- Hangs a gripper beam on a spherical bearing, and lets cables through the middle.
- Datum: the bearing's centre, z towards the beam.
- Bearing: inner ring with a 25 mm bore, from z = -10 to 10. It must stay on without play that can be felt.
- Beam, in aluminium: a 26 mm bore from z = 10.1 to 24, then a recess 38 across. The floor of its cable duct is at z = 28, and nothing may stand above it.
- A rotating hub begins at z = -14, with a mouth 32 across.
- Eight leads of 3 mm pass through and bend over both ends as the beam rocks.
- Load: 300 N across the axis, 300 N along it towards the rotating hub, or 1100 N along it away from the hub: 300 N of gripper and board, and 800 N from the springs that hold the beam level, as it rocks.
- Assembly is from the beam's side; the bearing is already in place.
- 60 a year, serviceable.

A hollow steel pin with a head does this in one piece. The material is C45.

- The bore is 18 mm. Eight leads fill less than a quarter of it, and its ends are bevelled 2 mm at the top and 1 mm at the bottom to spare them.
- The neck is 26.05 mm and is pressed into the beam. The head, 32 x 4 mm, seats at z = 24 and ends level with the duct's floor.
- Below, 24.96 mm slides through the bearing. A standard 25 mm circlip holds the ring against the beam with 0.1 mm of play, and comes off for service.
- At the groove the wall is still 2.95 mm: 194 mm² for 1100 N, or 5.7 MPa.
- The pin ends at z = -13.4, just short of the rotating hub.

It is turned, bored, grooved and parted off; the head is faced in soft jaws. Blackening, with oil in it, keeps rust off indoors.

The part in CadQuery (millimetres):

```python
"""Align pivot. Pressed into the beam, it hangs it on the ball and lets the leads through. The bearing's centre is at z = 107 here."""

import cadquery as cq

LEAD_IN = 0.5
SLIP = 0.04
BEAM_DUCT = (12, 135, 206)
BALL = dict(bore=25, outside=42, sphere=35.5, inner=20, outer=16)  # GE 25
BALL_Z = 107
PIVOT_HEAD = (32, 4)
PIVOT_BORE = 18
PIVOT_NECK = 26
PIVOT_GRIP = 0.05
CIRCLIP = dict(t=1.2, groove=23.9, slot=1.3, land=1.7)  # DIN 471, for 25


def turned(points):
    """Revolves a profile of (radius, z) about z."""
    return cq.Workplane("XZ").polyline(points).close().revolve(360, (0, 0), (0, 1))


BALL_ENDS = (BALL_Z - BALL["inner"] / 2, BALL_Z + BALL["inner"] / 2)
PIVOT_SEAT = BEAM_DUCT[1] - PIVOT_HEAD[1]
GROOVE_Z = (BALL_ENDS[0] - CIRCLIP["t"], BALL_ENDS[0] - CIRCLIP["t"] + CIRCLIP["slot"])

(head, t), r, bore, groove, c = PIVOT_HEAD, (BALL["bore"] - SLIP) / 2, PIVOT_BORE / 2, CIRCLIP["groove"] / 2, LEAD_IN
low, top, tight = GROOVE_Z[0] - CIRCLIP["land"] - c, PIVOT_SEAT + t, (PIVOT_NECK + PIVOT_GRIP) / 2
pivot = turned([(bore, low + 1), (bore + 1, low), (r - c, low), (r, low + c), (r, GROOVE_Z[0]), (groove, GROOVE_Z[0]), (groove, GROOVE_Z[1]), (r, GROOVE_Z[1]),
                (r, BALL_ENDS[1] + 0.5), (tight, BALL_ENDS[1] + 0.5), (tight, PIVOT_SEAT), (head / 2, PIVOT_SEAT), (head / 2, top), (bore + 2, top), (bore, top - 2)])

result = pivot
```
